A drone's roof is a thin formed ASA shell with nothing to screw into. Four identical pieces fixed inside it should give it threads, with no screw head showing outside.

Datum: aircraft's centre in the plane of the arms; x aft, y sideways, z up; mm.
- M2.5 screws come up through 2.7 mm holes in the frame at (±38, ±69) and reach z = 15.5.
- The frame's upper face, on which the roof should rest here, is at z = 9.5.
- Roof section, outer face: from y = 78 at z = 0 it leans in by 3° up to z = 14, then runs straight towards y = 49, z = 61, with an 8 mm radius at the bend. The wall is 1.3 thick, and the section is constant for |x| below 45.
- Lifting the aircraft by its roof puts about 12 N on each piece.
- The roof is removed for servicing; 0 to 50 °C. 480 a year.

With no heads allowed outside, the block is bonded into the shell and takes its screw from below. I print it in ASA, the shell's own material, so one adhesive suits both and they expand alike.

Its outer side repeats the roof's section, 0.1 mm inside the wall for the glue, including the bend. It is 12 mm long and reaches up to z = 26, which gives roughly 220 mm² of bond. At 12 N that is about 0.05 MPa.

The flat underside stands on the frame, so tightening the screw doesn't pull the shell down out of shape. A 3.5 mm hole, 7.5 deep, takes an M2.5 heat-set insert and leaves room for the screw's tip. The insert sits at the hole's mouth, where the screw draws it onto the frame. When the roof is lifted, its knurl alone holds it, and I use a denser fill for that. Because the section is constant there, the same block turned round fits all four places.

The part in FreeCAD (millimetres):

```python
"""Nut block. Bonded inside the upper shell; it stands on the upper plate.
Its origin is the mouth of the screw hole, at (±38, 69, 9.5) from the aircraft's datum; for y = -69 it is turned round."""

import math
import FreeCAD as App
import Part
from FreeCAD import Vector

GLUE = 0.1
SEAM_X = 110
ROOF = 61
ROOF_ROWS = ((0, 78, 14, 49, ROOF, 8, 12), (45, 78, 14, 49, ROOF, 8, 12), (60, 74.5, 14, 46.5, 59, 9, 14), (80, 68.5, 14, 44, 52.5, 11, 18), (95, 63, 14, 43.5, 46, 13, 20), (SEAM_X, 57.5, 14, 44, 39, 14, 21))
SHELL_DRAFT = 3  # degrees on the belt
SHELL_WALL = 1.3
LUG_X = 38
LUG_Y = 69
NUT_BLOCK_W, NUT_BLOCK_TOP = 12, 26
PLATE_T = 2
GAP = 15  # between the plates
DECK = GAP / 2 + PLATE_T  # outer face of either plate


def eased(rows, x):
    """The row at x, on curves that pass through the given rows and never overshoot them."""
    rates = [[(v - u) / (b[0] - a[0]) for u, v in zip(a, b)] for a, b in zip(rows, rows[1:])]
    slopes = [rates[0], *([2 * p * q / (p + q) if p * q > 0 else 0 for p, q in zip(a, b)] for a, b in zip(rates, rates[1:])), rates[-1]]
    k = max([0, *(i for i in range(len(rows) - 1) if rows[i][0] <= x)])
    h = rows[k + 1][0] - rows[k][0]
    t = (x - rows[k][0]) / h
    return [(1 + 2 * t) * (1 - t) ** 2 * a + t * (1 - t) ** 2 * h * p + t * t * (3 - 2 * t) * b + t * t * (t - 1) * h * q for a, b, p, q in zip(rows[k], rows[k + 1], slopes[k], slopes[k + 1])]


def contour(rows, x, inset=0):
    """A quarter of the skin at x as (y, z): foot of the belt, then start, middle and end of the shoulder's arc and of the crown's."""
    _, width, shoulder, crown, height, *radii = eased(rows, abs(x))
    corners = [Vector(width, 0, 0), Vector(width - shoulder * math.tan(math.radians(SHELL_DRAFT)), shoulder, 0), Vector(crown, height, 0), Vector(0, height, 0)]
    points = [(width - inset, 0)]
    for before, corner, after, radius in zip(corners, corners[1:], corners[2:], radii):
        a, b = (before - corner).normalize(), (after - corner).normalize()
        half, inward = a.getAngle(b) / 2, (a + b).normalize()
        centre = corner + inward * (radius / math.sin(half))
        ways = [(corner + a * (radius / math.tan(half)) - centre).normalize(), inward * -1, (corner + b * (radius / math.tan(half)) - centre).normalize()]
        points += [tuple(centre + way * (radius - inset))[:2] for way in ways]
    return points


p = [(y - LUG_Y, z - DECK) for y, z in contour(ROOF_ROWS, LUG_X, SHELL_WALL + GLUE)]
on = lambda a, b, z: (a[0] + (b[0] - a[0]) * (z - a[1]) / (b[1] - a[1]), z)
top = on(p[3], p[4], NUT_BLOCK_TOP - DECK)
outline = [Vector(-NUT_BLOCK_W / 2, y, z) for y, z in (p[3], top, (-4.5, top[1]), (-4.5, 0), on(p[0], p[1], 0), p[1])]
shoulder = Part.Arc(*[Vector(-NUT_BLOCK_W / 2, y, z) for y, z in p[1:4]])
profile = Part.Wire(Part.makePolygon(outline).Edges + [shoulder.toShape()])
block = Part.Face(profile).extrude(Vector(NUT_BLOCK_W, 0, 0))
block = block.cut(Part.makeCylinder(3.5 / 2, 7.5))  # M2.5 heat-set insert

result = block
Part.show(result)
```
